When somebody forces a toy excavator's deck by hand, its gears must slip, not strip. This pinion is the lower half of that clutch and drives the output gear. z = 0 is its lower end.

- Shaft: 2 mm, finely knurled, with a 3 mm shoulder at z 5.9 that must set the pinion's height.
- Output gear: 28 teeth, module 0.5, -0.25 shift, 9.75 mm away, z 0.4 to 4.1.
- Clutch gear: acetal, 3.15 mm bore, lying on the plane z 5.9 under a 10 to 11 N spring. Its underside will be shaped to match this part. It may lift 0.9 mm before it meets the hub of the gear that drives it.
- Slip between 30 and 50 N mm, both ways, with clicks. Friction at spring and bore adds at least 12 N mm.
- About 60 rpm, greased.
- Yearly need: 50,000.

Slip torque settles the top face. Six radial ridges, 0.4 mm high with 25° flanks, lie between radii 2.6 and 4 mm. Greased, they give 10.9 N × 3.3 mm × tan(25° + 6°) = 22 N mm. With the other friction that makes about 34, an estimate to be tested. The lift is less than half of what that hub allows, and equal flanks slip alike both ways.

A 9.2 mm flange, 1.4 mm thick, carries the ridges. It starts at z 4.5, just above the output gear. Below it are 11 teeth with +0.25 shift. At 46 N mm they carry 46 / 2.75 = 17 N, or 17 / (3.7 × 0.5 × 0.3) = 31 MPa.

The pinion is injection moulded in PA6, which takes the shaft's knurl without splitting. Its 1.96 mm bore is pressed home until the top face meets the shoulder; this also fixes the spring's length. The gate is on the flange's rim, which touches nothing.

The part in CadQuery (millimetres):

```python
"""Clutch pinion. Nylon, pressed home on the shaft's shoulder, which sets the spring's length."""

import math
import cadquery as cq

LEAD_IN = 0.3
MODULE, PRESSURE, SHIFT, BACKLASH = 0.5, 20, 0.25, 0.05
DEEPER = 0.1  # on the wheels' tips and the pinions' roots, so that a pair stays in contact across its bores' play
PIN_D = 2
PRESS = 0.04  # each such seat is on a fine straight knurl, and is pressed home to a collar, a shoulder or its bore's floor


def polar(r, angle):
    return r * math.cos(math.radians(angle)), r * math.sin(math.radians(angle))


PINION_TEETH = 11
CLUTCH_Z = 76.1
DETENT_Z = 82
FLANGE_D = 9.2
FLANGE_T = 1.4
DETENTS, DETENT_R, DETENT_H, DETENT_FLANK = 6, (2.6, 4), 0.4, 25  # the flanks rise at so many degrees


def bore(d, mouth, end, lead=LEAD_IN):
    """A gear's bore, without draft."""
    r, way = d / 2, math.copysign(1, end - mouth)
    profile = [(0, mouth), (r + lead, mouth), (r, mouth + way * lead), (r, end), (0, end)]
    return cq.Workplane("XZ").polyline(profile).close().revolve(360, (0, 0, 0), (0, 1, 0))


def tooth_angle(r, teeth, shift, module=MODULE, backlash=BACKLASH):
    """Half the angle that an involute tooth takes at radius r, in radians."""
    pressure = math.radians(PRESSURE)
    there = math.acos(min(module * teeth / 2 * math.cos(pressure) / r, 1))
    return (math.pi / 2 + 2 * shift * math.tan(pressure) - backlash / module) / teeth + math.tan(pressure) - pressure - math.tan(there) + there


def gear(teeth, shift, module=MODULE, backlash=BACKLASH):
    """An involute gear's outline, with a tooth on +X."""
    pitch = module * teeth / 2
    root, tip = pitch + module * (shift - 1.2) - DEEPER * (shift > 0), pitch + module * (shift + 0.9) + DEEPER * (shift < 0)
    base = pitch * math.cos(math.radians(PRESSURE))
    start = base if base > root + 0.2 * module else root
    middle = 0.6 * start + 0.4 * tip

    def point(r, side, tooth):
        return polar(r, 360 * tooth / teeth + side * math.degrees(tooth_angle(r, teeth, shift, module, backlash)))

    outline = cq.Workplane("XY").moveTo(*point(start, -1, 0))
    for k in range(teeth):
        outline = (
            outline.threePointArc(point(middle, -1, k), point(tip, -1, k))
            .lineTo(*point(tip, 1, k))
            .threePointArc(point(middle, 1, k), point(start, 1, k))
        )
        if start > root:
            outline = outline.lineTo(*point(root, 1, k)).lineTo(*point(root, -1, k + 1))
        if k < teeth - 1:
            outline = outline.lineTo(*point(start, -1, k + 1))
    return outline.close()


def detent(z):
    """One of the clutch's ridges."""
    crest, foot = 0.25, 0.25 + DETENT_H / math.tan(math.radians(DETENT_FLANK))
    return (
        cq.Workplane("YZ", origin=(DETENT_R[0], 0, 0))
        .polyline([(-foot, z), (-crest, z + DETENT_H), (crest, z + DETENT_H), (foot, z)])
        .close()
        .extrude(DETENT_R[1] - DETENT_R[0])
    )


top = DETENT_Z - CLUTCH_Z
pinion = gear(PINION_TEETH, SHIFT).extrude(top - FLANGE_T)
flange = cq.Workplane("XY", origin=(0, 0, top - FLANGE_T)).circle(FLANGE_D / 2).extrude(FLANGE_T)
pinion = pinion.union(flange)
for k in range(DETENTS):
    pinion = pinion.union(detent(top).rotate((0, 0, 0), (0, 0, 1), 360 * k / DETENTS))
pinion = pinion.cut(bore(PIN_D - PRESS, top, 0, LEAD_IN / 2))

result = pinion
```
